This piece closes the rear of a servo motor and holds its bearing and position sensor on one axis. Measured from its joint with the housing, rearwards positive: the housing has a 106 H7 bore 7 mm deep and four M6 threads at 65 mm radius, on the diagonals of its 115 mm square; a 17 x 40 x 12 bearing lies from -16 to -4, taking 150 N across and 325 N rearwards, and must not shift forwards; the sensor's body, 52.37 mm across, lies from 0 to 26, with the front of its 59 mm flange at 15 and three M3 clamp screws at 34 mm radius. The shaft's tail ends at 39, behind which a removable cover plugs into a 96 mm bore with four M4 screws at 57 mm radius, each 32° from the middle of a side of the square, anticlockwise seen from behind. The sensor's cable must pass forwards. The winding ends at -20 and is hollow within 36 mm radius. Expect 115 °C, splashed coolant and 2,000 pieces a year.

Bearing and sensor must share one axis, so one casting carries both seats. At 2,000 a year a permanent mould pays; A356 is cast nose up, then turned from both sides.

The bearing sits in a nose 52 mm across that reaches just into the hollow winding. Thrust goes into a 3 mm shoulder: 325 N over π x 37 x 3 mm² is below 1 MPa. A groove in front takes a circlip. From the bearing rearwards the hub widens to 62 mm, which leaves 4.8 mm of wall round the 52.4 mm sensor seat.

A land raised by 1 mm is turned flat for the sensor's flange and clamps, so the rest of the floor stays as cast. A crescent window 8 mm wide lets the cable through. The spigot has a groove for a 2 mm O-ring. Counterbores leave 10 mm of metal under the M6 heads.

The model, in build123d:

```python
"""Rear shield."""

from math import cos, radians, sin, tan
from build123d import *

FRAME = 115
BEVEL = 9.5
BOLT_R = 65  # the four M6 screws into the housing
REGISTER_D, SPIGOT_L = 106, 7
SPIGOT_PLAY = 0.08
CORD_GROOVE_W = 2.8
CORD_GROOVE_DEPTH = 1.5
CORD_RAMP_H, CORD_RAMP_L = 0.7, 1.2  # lead-in of the cover's bore, wider than the O-ring seated on the cover
LEAD_IN = 0.5
DRAFT, CORE_DRAFT, CAST_R = 1, 2, 2
CLEAR = {3: 3.4, 4: 4.5, 5: 5.5, 6: 6.6}  # ISO 273 medium
PITCH = {3: 0.5, 4: 0.7, 5: 0.8, 6: 1}
FRONT_L = 70
HOUSING_L = 238
REAR_AT, REAR_L, REAR_PROUD = FRONT_L + HOUSING_L, 40, 0.5
REAR_BEARING, REAR_BEARING_AT = (17, 40, 12), 292  # 6203
NOSE_AT, NOSE_D, REAR_HUB_D, REAR_LIP_D = 287, 52, 62, 34
REAR_WEB, REAR_RECESS_D, REAR_ROOM_D = (8, 15), 94, 93
HUB_CONE = (-10, -4)  # where the hub widens
WINDOW_R, WINDOW_W, WINDOW_ARC = 39, 8, 36  # crescent for the resolver's cable
REAR_CBORE_D, REAR_GRIP = 11, 10
COVER_BORE_D = 96
COVER_SCREW_R, COVER_SCREW_ANGLE, COVER_THREAD_L = 57, 32, 10
BORE_CLIP = (42.5, 34.5, 1.75)  # DIN 472 40
CLIP_PLAY = 0.1
SHIM = (28, 39.9, 0.3)  # DIN 988 28 x 40, picked at assembly so that the rear bearing's outer ring keeps under 0.03 of end play
RESOLVER_D = 52.37
CLAMP_R = 34


def slope(degrees):
    return tan(radians(degrees))


def polar(r, degrees):
    return r * cos(radians(degrees)), r * sin(radians(degrees))


def ring_of(r, count, first=0):
    return [polar(r, first + k * 360 / count) for k in range(count)]


CORNER_SCREWS = ring_of(BOLT_R, 4, 45)
CLAMP_SCREWS = ring_of(CLAMP_R, 3, 30)
COVER_SCREWS = ring_of(COVER_SCREW_R, 4, COVER_SCREW_ANGLE)


def turned(outline):
    """The solid that an outline of (diameter, z) sweeps about z."""
    with BuildPart() as part:
        with BuildSketch(Plane.XZ):
            Polygon(*[(d / 2, z) for d, z in outline], align=None)
        revolve(axis=Axis.Z)
    return part.part


def tube(bore, outside, length, z=0):
    return turned([(bore, z), (outside, z), (outside, z + length), (bore, z + length)])


def drilled(d, depth, thread=0, thread_l=0):
    """A blind hole from z = 0 down, with the drill's point and, at its mouth, a thread."""
    mouth = [(thread, 0), (thread, -thread_l), (d, -thread_l)] if thread else [(d, 0)]
    return turned([(0, 0), *mouth, (d, -depth), (0, -depth - d / 2 * slope(20))])


def tapped(size, length):
    return drilled(size - PITCH[size], length + 3 * PITCH[size], size, length)


def octagon(width):
    half = width / 2
    quarter = [(half, half - BEVEL), (half - BEVEL, half)]
    return [(x * c - y * s, x * s + y * c) for c, s in ((1, 0), (0, 1), (-1, 0), (0, -1)) for x, y in quarter]


def spigot_outline(bore_d, root, way):
    """A spigot from its root to its tip, with the groove for an O-ring in its middle."""
    d, groove_d = bore_d - SPIGOT_PLAY, bore_d - 2 * CORD_GROOVE_DEPTH
    near, far, tip = (SPIGOT_L - CORD_GROOVE_W) / 2, (SPIGOT_L + CORD_GROOVE_W) / 2, SPIGOT_L - 0.2
    steps = [(d, 0), (d, near), (groove_d, near), (groove_d, far), (d, far), (d, tip - LEAD_IN), (d - 2 * LEAD_IN, tip)]
    return [(across, root + way * z) for across, z in steps]


REAR_SPIGOT = spigot_outline(REGISTER_D, 0, -1)
NOSE_Z, REAR_SEAT_Z = NOSE_AT - REAR_AT, REAR_BEARING_AT - REAR_AT
BORE_CLIP_Z = REAR_SEAT_Z - SHIM[2] - BORE_CLIP[2]
REAR_SEAT = [(REAR_BEARING[1] + 2 * LEAD_IN, NOSE_Z), (REAR_BEARING[1], NOSE_Z + LEAD_IN),
             (REAR_BEARING[1], REAR_SEAT_Z + REAR_BEARING[2]), (REAR_LIP_D, REAR_SEAT_Z + REAR_BEARING[2])]
RESOLVER_SEAT_D = RESOLVER_D + 0.03
RESOLVER_SEAT = [(RESOLVER_SEAT_D + 2 * LEAD_IN, REAR_WEB[1]), (RESOLVER_SEAT_D, REAR_WEB[1] - LEAD_IN), (RESOLVER_SEAT_D, -1), (REAR_LIP_D, -1)]
COVER_SEAT = [(COVER_BORE_D + 2 * CORD_RAMP_H, REAR_L), (COVER_BORE_D, REAR_L - CORD_RAMP_L), (COVER_BORE_D, REAR_L - SPIGOT_L - 1), (REAR_ROOM_D - 2, REAR_L - SPIGOT_L - 1)]
CLAMP_PAD_D, CLAMP_PAD_H = 80, 1  # turned land for the resolver's flange and clamps


def rear_skin(stock=0):
    with BuildPart() as part:
        with BuildSketch(Plane.XY.offset(-stock)):
            Polygon(*octagon(FRAME + 2 * REAR_PROUD + 2 * stock * slope(DRAFT)), align=None)
        extrude(amount=REAR_L + 2 * stock, taper=DRAFT)
    return part.part


def rear_recess(stock=0):
    """The cast ring between the hub and the spigot"""
    lean, web = slope(CORE_DRAFT), REAR_WEB[0]
    with BuildPart() as part:
        with BuildSketch(Plane.XZ) as section:
            Polygon((NOSE_D / 2 - stock * lean, NOSE_Z - stock), (REAR_RECESS_D / 2 + (stock - NOSE_Z) * lean, NOSE_Z - stock),
                    (REAR_RECESS_D / 2 - web * lean, web), (REAR_HUB_D / 2 + (web - HUB_CONE[1]) * lean, web),
                    (REAR_HUB_D / 2, HUB_CONE[1]), (NOSE_D / 2 + (HUB_CONE[0] - NOSE_Z) * lean, HUB_CONE[0]), align=None)
            fillet(section.vertices().group_by(Axis.Y)[-1], CAST_R)
        revolve(axis=Axis.Z)
    return part.part


def rear_room(stock=0):
    """The cast room for the resolver, with a raised land for its flange and clamps"""
    lean, floor = slope(CORE_DRAFT), REAR_WEB[1] - CLAMP_PAD_H
    with BuildPart() as part:
        with BuildSketch(Plane.XZ) as section:
            Polygon((0, REAR_WEB[1] + stock), (CLAMP_PAD_D / 2 - stock, REAR_WEB[1] + stock), (CLAMP_PAD_D / 2 + CLAMP_PAD_H, floor),
                    (REAR_ROOM_D / 2 - (REAR_L - floor) * lean, floor), (REAR_ROOM_D / 2 + stock * lean, REAR_L + stock), (0, REAR_L + stock), align=None)
            fillet(section.vertices().group_by(Axis.Y)[0].sort_by(Axis.X)[-1], CAST_R)
        revolve(axis=Axis.Z)
    return part.part


def rear_window(stock=0):
    with BuildPart() as part:
        with BuildSketch(Plane.XY.offset(REAR_WEB[0] - CAST_R)):
            SlotArc(Edge.make_circle(WINDOW_R, start_angle=90 - WINDOW_ARC / 2, end_angle=90 + WINDOW_ARC / 2), WINDOW_W)
        extrude(amount=REAR_WEB[1] + stock, taper=-CORE_DRAFT)
    return part.part


with BuildPart() as part:
    add(rear_skin())
    add(turned([(0, 0), *REAR_SPIGOT, (REAR_HUB_D + 10, REAR_SPIGOT[-1][1]), (REAR_HUB_D, NOSE_Z), (0, NOSE_Z)]))
    add([rear_recess(), rear_room(), rear_window()], mode=Mode.SUBTRACT)
    add(turned([(0, NOSE_Z), *REAR_SEAT, *RESOLVER_SEAT[::-1], (0, REAR_WEB[1])]), mode=Mode.SUBTRACT)
    add(turned([(0, REAR_L), *COVER_SEAT, (0, COVER_SEAT[-1][1])]), mode=Mode.SUBTRACT)
    add(tube(0, BORE_CLIP[0], BORE_CLIP[2] + CLIP_PLAY, BORE_CLIP_Z), mode=Mode.SUBTRACT)
    with Locations(*[(x, y, REAR_L) for x, y in CORNER_SCREWS]):
        CounterBoreHole(CLEAR[6] / 2, REAR_CBORE_D / 2, REAR_L - REAR_GRIP, REAR_L)
    with Locations(*[(x, y, REAR_L) for x, y in COVER_SCREWS]):
        add(tapped(4, COVER_THREAD_L), mode=Mode.SUBTRACT)
    with Locations(*[(x, y, REAR_WEB[1]) for x, y in CLAMP_SCREWS]):
        Hole(3 / 2, REAR_WEB[1] - REAR_WEB[0] + 2)

result = part.part
```
